- Chops a light beam so that a robot can measure its wheel's travel. The wheel is 65 mm in diameter; 12 mm of travel or better must be resolved.
- Datum: the gearbox's side face, on the shaft axis.
- Shaft: 5.4 mm diameter, standing out 9 mm. The first 0.7 mm is round; beyond that shoulder it has two flats, 3.7 mm across.
- Sensor: body 14 mm along the shaft and 6 mm wide, with a 5 mm gap in its middle. It needs 0.5 mm to the gearbox.
- The sensor comes down through a deck whose underside is 11.5 mm above the axis. An opening there, 7 mm along the shaft and 20 mm across, lets the part rise into it.
- Fitted by hand, without glue or screws. No load but its own; up to 200 rpm.
- 20,000 a year.

At π × 65 = 204 mm a turn, 12 mm needs at least 18 slots. I take 20, which gives 10.2 mm.

The part is moulded in black ABS, which blocks the light and brings disc, slots and hub out in one shot.

The sensor's middle must lie 0.5 + 7 = 7.5 mm from the gearbox. So the 2.5 mm disc starts 6.25 mm out, and a 5.55 mm hub sets that distance by stopping on the shaft's shoulder. In the 5 mm gap, 1.25 mm is left on each side.

The slots are 1.3 mm wide and run from 7.4 to 11 mm radius, just below the deck's underside. The closed ring outside them brings the diameter to 25.5 mm.

The socket's flats drive the disc with 0.05 mm of play. Two crush ribs, 3 mm long, grip the shaft by 0.2 mm in all. I expect about 20 N to push it on, still to be tried.

The model, in CadQuery:

```python
"""Encoder disc. Origin on the face toward the gearbox, the hub below it."""

from math import radians, sqrt, tan
import cadquery as cq

FINE_DRAFT = 0.6  # degrees, on cores and seats
LEAD_IN = 0.3  # widening of the socket's mouth on each side, over twice that depth
HUB_GAP = 0.7  # between the gearbox's side and the hubs of wheel and encoder disc
SOCKET_PLAY = 0.05  # wheel and encoder disc on the shaft, in all across the diameter and across the flats
CRUSH_RIB_D, CRUSH_GRIP = 0.6, 0.2  # a rib on each flat of their sockets, and its grip across both
CRUSH_LEAD = 1.5  # the ribs' pointed ends
DISC_RIB_L = 3
BOX_T = 18.8
SHAFT_D = 5.4
SHAFT_FLAT = 3.7
DISC_D, DISC_T = 25.5, 2.5
DISC_HUB_WALL = 1.2
DISC_SLOTS, DISC_SLOT_W, DISC_SLOT_SPAN = 20, 1.3, (7.4, 11)
LIGHT_FORK_W, LIGHT_FORK_ROOM = 14, 0.5  # the user's standard light fork (ITR9606, 5 gap; TCST1103 is smaller) and its room to the gearbox
SHEET = 3
WAIST_W = 90
CROSS_ARM = (LIGHT_FORK_W + 2 * LIGHT_FORK_ROOM, 8)
BOX_X = WAIST_W / 2 - SHEET - BOX_T / 2
DISC_AT = BOX_X - BOX_T / 2 - CROSS_ARM[0] / 2
DISC_HUB_H = BOX_X - BOX_T / 2 - HUB_GAP - DISC_AT - DISC_T / 2  # stops on the shaft's shoulder


def both_edges(x, y):
    return [(x, y), (x, -y)]


def flatted(d, flats, level=0):
    """A circle with two flats that face +y and -y."""
    r, y = d / 2, flats / 2
    x = sqrt(r**2 - y**2)
    return (
        cq.Workplane("XY", origin=(0, 0, level))
        .moveTo(-x, -y)
        .lineTo(x, -y)
        .threePointArc((r, 0), (x, y))
        .lineTo(-x, y)
        .threePointArc((-r, 0), (-x, -y))
        .close()
    )


def ruled_loft(*sections):
    return cq.Workplane(obj=cq.Solid.makeLoft([section.val() for section in sections], True))


def shaft_socket(mouth, depth, rib_length):
    """The room for the standard TT shaft, from the level mouth upward: the flats drive, and two pointed crush ribs at its far end hold."""
    def section(level, play):
        return flatted(SHAFT_D + play, SHAFT_FLAT + play, level)

    ribs = mouth + depth - rib_length
    wide = SOCKET_PLAY + 2 * (ribs - mouth) * tan(radians(FINE_DRAFT))
    socket = ruled_loft(
        section(mouth, wide + 2 * LEAD_IN),
        section(mouth + 2 * LEAD_IN, wide),
        section(ribs, SOCKET_PLAY),
    ).union(section(ribs, SOCKET_PLAY).extrude(rib_length))
    rib = (
        cq.Workplane("XZ")
        .polyline([
            (0, -CRUSH_LEAD),
            (CRUSH_RIB_D / 6, -CRUSH_LEAD),
            (CRUSH_RIB_D / 2, 0),
            (CRUSH_RIB_D / 2, rib_length),
            (0, rib_length),
        ])
        .close()
        .revolve(360, (0, 0), (0, 1))
    )
    for x, y in both_edges(0, (SHAFT_FLAT - CRUSH_GRIP + CRUSH_RIB_D) / 2):
        socket = socket.cut(rib.translate((x, y, ribs)))
    return socket


inner, outer = DISC_SLOT_SPAN
hub_d, hub_flats = SHAFT_D + 2 * DISC_HUB_WALL, SHAFT_FLAT + 2 * DISC_HUB_WALL
hub_draft = 2 * DISC_HUB_H * tan(radians(FINE_DRAFT))
hub = ruled_loft(
    flatted(hub_d - hub_draft, hub_flats - hub_draft, -DISC_HUB_H),
    flatted(hub_d, hub_flats),
)

disc = (
    cq.Workplane("XY")
    .circle(DISC_D / 2)
    .polarArray((inner + outer) / 2, 0, 360, DISC_SLOTS)
    .rect(outer - inner, DISC_SLOT_W)
    .extrude(DISC_T)
    .union(hub)
    .cut(shaft_socket(-DISC_HUB_H, DISC_HUB_H + DISC_T, DISC_RIB_L))
)

result = disc
```
